- Carries a lead screw's motion to the plunger of a 1 ml syringe, 30 mm up and down.
- Datum: front face of the pump's wall (y = 0), pump's middle (x = 0).
- Plunger: 5 mm rod with an M3 thread in its lower end, at y = -14 mm. Users change it by hand from below.
- Wall: y = 0 to 8 mm, with an upright slot 10.6 mm wide. The slot must keep this part from turning.
- Guide rod at y = 15 mm, with a bronze bush of 12 mm outside diameter, 20 mm long.
- Lead screw at y = 35 mm. Its nut has an 8 mm barrel, an 18 mm flange that bears from below, and two M2.5 screws at x = ±6.5 mm.
- A 4 mm inductive switch at (8.5, 12.5) looks down and must see this part's top face at the end of the upward stroke.
- The plunger takes 30 N either way.
- Dry, apart from drips of water. 1,600 a year.

Plunger and screw stand 49 mm apart on opposite sides of the rod, so the arm is always being tipped. The 20 mm bush answers that: with the screw 20 mm from the rod, it would jam only above a friction of 20 / (2 x 20) = 0.5, far more than a bronze bush has.

The arm is milled from 6061-T6, 10 mm thick. Its front is a tongue 10 mm wide, which runs in the slot with 0.3 mm to each side and takes the screw's torque. At its root it sees 30 x 23 / (10 x 10² / 6) = 4 MPa.

Behind the wall the arm widens to 22 mm. That carries the nut's 18 mm flange, leaves 5 mm on each side of the bush, and puts metal under the switch.

The plunger stands on the tongue's top, over a plain 3.4 mm hole. A thumbscrew from below holds it, so no tool is needed to change it.

The model, in OpenSCAD:

```openscad
// Pump arm, drawn at the top of its stroke; z = 0 is the underside of the pump's body.

$fn = 96;

TIGHT = -0.03;
CLEAR_3 = 3.4;
PUMP_ROD_D = 8;
PUMP_ROD_Y = 15;
PUMP_SCREW_Y = 35;
ARM_Z = 46;
ARM_T = 10;
TONGUE_W = 10;
SYRINGE_Y = -14;
NUT_BARREL_D = 8;
NUT_SCREW_R = 6.5;
NUT_SCREW_D = 2.5;

half = TONGUE_W / 2;
body_half = 11;
body_y = [9, PUMP_SCREW_Y + 9];
eps = 0.01;

module tongue() {
    r = 3;
    hull() {
        for (s = [-1, 1])
            translate([s * (half - r), SYRINGE_Y - 6 + r]) circle(r);
        // runs on into the body
        translate([-half, 0]) square([TONGUE_W, PUMP_ROD_Y]);
    }
}

module body() {
    front_r = 2;
    back_r = 3;
    hull()
        for (s = [-1, 1]) {
            translate([s * (body_half - front_r), body_y[0] + front_r]) circle(front_r);
            translate([s * (body_half - back_r), body_y[1] - back_r]) circle(back_r);
        }
}

// A plain hole through the arm.
module drill(centre, d) {
    translate([centre[0], centre[1], ARM_Z - eps])
        cylinder(d = d, h = ARM_T + 2 * eps);
}

module nut_seat(centre) {
    drill(centre, NUT_BARREL_D + 0.25);
    for (s = [-1, 1])
        drill(centre + [s * NUT_SCREW_R, 0], NUT_SCREW_D);
}

module arm() {
    difference() {
        translate([0, 0, ARM_Z])
            linear_extrude(ARM_T)
                union() {
                    tongue();
                    body();
                }
        drill([0, SYRINGE_Y], CLEAR_3);
        drill([0, PUMP_ROD_Y], PUMP_ROD_D + 4 + TIGHT);
        nut_seat([0, PUMP_SCREW_Y]);
    }
}

arm();
```
